One half of a split case is to hold the piston drive of a hand-held pipette, 5,000 a year, at 15 to 40 °C. In mm from the motor's output face on the drive axis, x upward and z from the joint, it seats a 24×12×10 gear motor that must float 0.5 each way, a 9×4 ball bearing at x −15.7 that takes 32 N toward the motor, an 8.5 rod below it whose 1.6 thick wing at −y must stop at x −17.9, and a 7×7×6 brake solenoid at (27.5,−10.9) acting on an 11 wheel at x 25.8–30. The other half has 1.9 holes at (−12.7,−9.2) and (14.8,−9.2); the handle's 4.1 bosses end at z 2 at (−12.7,8.3), (−12.7,−13.4) and (14.8,−13.4), and a circuit board with a push switch at x −2.2 lies at z 6.8. Room is x −39.2 to 32.8, y −15.7 to 10.7.

Bearing, rod and motor must share one axis, so all their seats are formed by one core in one moulding. Glass-filled nylon is stiff enough to keep them there under load.

The 32 N goes from the bearing to a shoulder with a 7.8 mm bore. The motor's pocket is 25 mm long for a 24 mm motor: it stops the motor from turning but lets it float, so no thrust reaches the gearbox.

From the case the thrust has to pass to the handle. Screws of 1.8 mm in 2 mm holes could slip, so pairs of lugs stand close on both sides of two bosses and carry it directly.

The rod slides in an 8.9 mm bore. A 1.8 mm slot, made half in each part, guides its wing, and the slot's end is the upper stop.

Above the motor the case rises to 0.05 mm under the board, and two ribs further down do the same, so the board is backed near the switch. Two 1.8 mm dowels line up the halves.

The model, in CadQuery:

```python
"""Chassis. Lugs on both sides of two of the shell's bosses pass the thrust on.

The part is drawn from the motor's face. Of the constants, MOTOR_X, BUSH_END, BEARING_X, NUT_X, WHEEL_X, BRAKE_X,
CHASSIS_SCREWS and BOARD_RESTS run from the handle's lower end, 57.2 below that face.
"""

import cadquery as cq

DRAFT = 1
CLEAR_D = 2.0
DOWEL_D, DOWEL_L = 1.8, 1.6  # moulded on this half
STROKE, BLOW_OUT, OVERRUN = 13, 2, 0.8  # the rod's travel above home, below home, and to spare at each end
TRAVEL = [-BLOW_OUT - OVERRUN, STROKE + OVERRUN]  # from stop to stop
BOARD_Z = 6.8
BUSH_END = 18
MOTOR_X = 57.2
MOTOR_L = 24
MOTOR_W = 12
MOTOR_H = 10
ROTOR_END = 30
TAG_Y = 4
MOTOR_FLOAT = 0.5
BEARING_X, BEARING_D, BEARING_W = 41.5, 9, 4  # 684
NUT_X = 25.5
WHEEL_T = 0.8
DRUM_L = 3.4
WHEEL_X = MOTOR_X + ROTOR_END - WHEEL_T / 2  # flush with the shaft's end
BRAKE_X = WHEEL_X - (WHEEL_T + DRUM_L) / 2
SOLENOID_Y, SOLENOID = -7.4, (7, 7, 6)
CHASSIS_SCREWS, EAR_T, BOARD_RESTS = [(44.5, 8.3), (44.5, -13.4), (72, -13.4)], 2, (30, 46.5)


def block(x0, x1, y0, y1, z0, z1, draft=DRAFT, r=0):
    outline = cq.Sketch().rect(x1 - x0, y1 - y0)
    if r:
        outline = outline.vertices().fillet(r).reset()
    return (
        cq.Workplane("XY", origin=((x0 + x1) / 2, (y0 + y1) / 2, z0))
        .placeSketch(outline)
        .extrude(z1 - z0, taper=draft)
    )


def pad(at, size, z0, z1, more=0, draft=DRAFT, r=0):
    """A block about a centre, larger by more on each side."""
    dx, dy = size[0] / 2 + more, size[1] / 2 + more
    return block(at[0] - dx, at[0] + dx, at[1] - dy, at[1] + dy, z0, z1, draft, r)


def turned(*rows):
    """A round piece about X, from the corners (x, diameter) of its section."""
    return (
        cq.Workplane("XY")
        .polyline([(x, d / 2) for x, d in rows])
        .close()
        .revolve(360, (0, 0, 0), (1, 0, 0))
    )


def dowel(at):
    return cq.Workplane("YX", origin=(at[0], at[1], 0)).circle(DOWEL_D / 2).extrude(DOWEL_L, taper=0.75)


CHASSIS_END, CHASSIS_SEAT = BUSH_END + 0.5 - MOTOR_X, BEARING_X - MOTOR_X
CASE_D, CASE_W, CASE_END = 11.6, MOTOR_W / 2 + 1.5, 19  # round the rod; half width and end round the motor
RAIL_END, RAIL_H = MOTOR_L + MOTOR_FLOAT + 1.1, 3
CHASSIS_BRAKE = (BRAKE_X - MOTOR_X, SOLENOID_Y - SOLENOID[1] / 2)
CHASSIS_EARS = [(x - MOTOR_X, y) for x, y in CHASSIS_SCREWS]
CHASSIS_DOWELS = [(x, -9.2) for x, _ in CHASSIS_EARS[1:]]


def chassis_hollows():
    """The motor's pocket only keeps it from turning: it is free along its axis, so all thrust goes through the bearing."""
    x0, seat, top, (bx, by) = CHASSIS_END - 1, CHASSIS_SEAT - 0.04, CHASSIS_SEAT + BEARING_W, CHASSIS_BRAKE
    return [
        turned((x0, 0), (x0, 8.9), (seat - 1.3, 8.9), (seat - 1.3, 7.8), (seat, 7.8), (seat, BEARING_D), (top, BEARING_D), (top, 7.8), (1, 7.8), (1, 0)),
        block(x0, NUT_X + TRAVEL[1] - MOTOR_X, -6.5, -3, 0, 0.9),  # the rod's wing runs here, and stops the nut short of the thread's end
        block(-MOTOR_FLOAT, MOTOR_L + MOTOR_FLOAT, -MOTOR_W / 2 - 0.12, MOTOR_W / 2 + 0.12, 0, MOTOR_H / 2 + 0.08, 0.5),
        block(MOTOR_L - 1, ROTOR_END + 3, -TAG_Y - 1, TAG_Y + 1, 0, BOARD_Z),  # for the motor's tags
        block(MOTOR_L + MOTOR_FLOAT + 1.2, ROTOR_END + 3, -6.1, 6.1, 0, BOARD_Z),  # and the wheel
        pad(CHASSIS_BRAKE, SOLENOID, 0, SOLENOID[2] / 2 + 0.03, 0.08, 0.5),
        pad((bx, SOLENOID_Y), (2.4, 5), 0, 1.2),  # for the brake's pin
        pad((bx - SOLENOID[0] / 2, by), (4, 3.2), 0, 1),  # and its leads
    ]


def chassis_half():
    """Half of the case round rod, bearing, motor and brake, from the motor's face"""
    top = BOARD_Z - 0.05
    half = (
        cq.Workplane("YZ", origin=(CHASSIS_END - 1, 0, 0))
        .circle(CASE_D / 2)
        .extrude(1 - CHASSIS_END)
        .intersect(block(CHASSIS_END, 1, -7, 7, 0, 7))
        .union(block(-2, CASE_END, -CASE_W, CASE_W, 0, top, r=0.8))
        .union(block(CASE_END - 2, RAIL_END, -CASE_W, CASE_W, 0, RAIL_H, r=0.8))
        .union(pad(CHASSIS_BRAKE, SOLENOID, 0, SOLENOID[2] / 2 + 1.1, 1.15, r=0.8))
    )
    for x, y in CHASSIS_EARS:
        half = half.union(pad((x, y / 2), (6.6, abs(y) + 4.2), 0, EAR_T, draft=0, r=0.8))
    for x in BOARD_RESTS:
        half = half.union(pad((x - MOTOR_X, 0), (1.5, 7), 0, top))
    half = half.cut(cq.Workplane("XY").pushPoints(CHASSIS_EARS).circle(CLEAR_D / 2).extrude(EAR_T))
    for hollow in chassis_hollows():
        half = half.cut(hollow)
    return half


part = chassis_half()
for at in CHASSIS_DOWELS:
    part = part.union(dowel(at))
for x, y in CHASSIS_EARS[:2]:
    for side in (-1, 1):
        part = part.union(pad((x + side * 2.65, y), (1.16, 2.4), EAR_T, EAR_T + 1.4, draft=2))

result = part
```
